A pair of disc springs, 21 mm outside, has to press evenly on soft PTFE packing round a valve stem. The packing fills a 22 mm box round the 15.94 mm stem up to 4 mm from the box's floor, the stem steps down to an M14 thread at 5.3 mm, behind a 0.4 mm chamfer, the box's rim is at 6.8 mm, and the lower spring stands on its outer edge with 0.9 kN at 6.6 mm. The part between them must follow the packing down as it settles without jamming, at up to 150 °C in a bake; 2,000 a year.

The spring pushes at 21 mm diameter and the packing needs the load over its whole width, so a stiff flat ring has to lie between. I turn it from 304 bar and part it off; the faced side goes on the packing.

It is 2.6 mm thick, which fills the height from packing to spring. The outside is 21.6 mm: that carries the spring's outer edge and is still 0.2 mm clear of the box all round. The bore is 16 mm, with 0.06 play on the stem, so the stem guides the ring and the box never touches it. At first only the lowest 0.9 mm of the bore is on the stem's full diameter; that centres the ring, the spring and the packing keep it flat, and it gains more guidance as it sinks. The gap left at the box wall is too narrow for the PTFE to creep far into it at 5 MPa.

The model, in CadQuery:

```python
"""Gland. Rides on the stem, clear of the box. z = 0 is the face on the packing, 4 mm above the box's floor."""

import cadquery as cq

STEM_D = 16
GLAND_D, GLAND_T = 21.6, 2.6

result = (
    cq.Workplane("XY")
    .circle(GLAND_D / 2)
    .circle(STEM_D / 2)
    .extrude(GLAND_T)
)
```
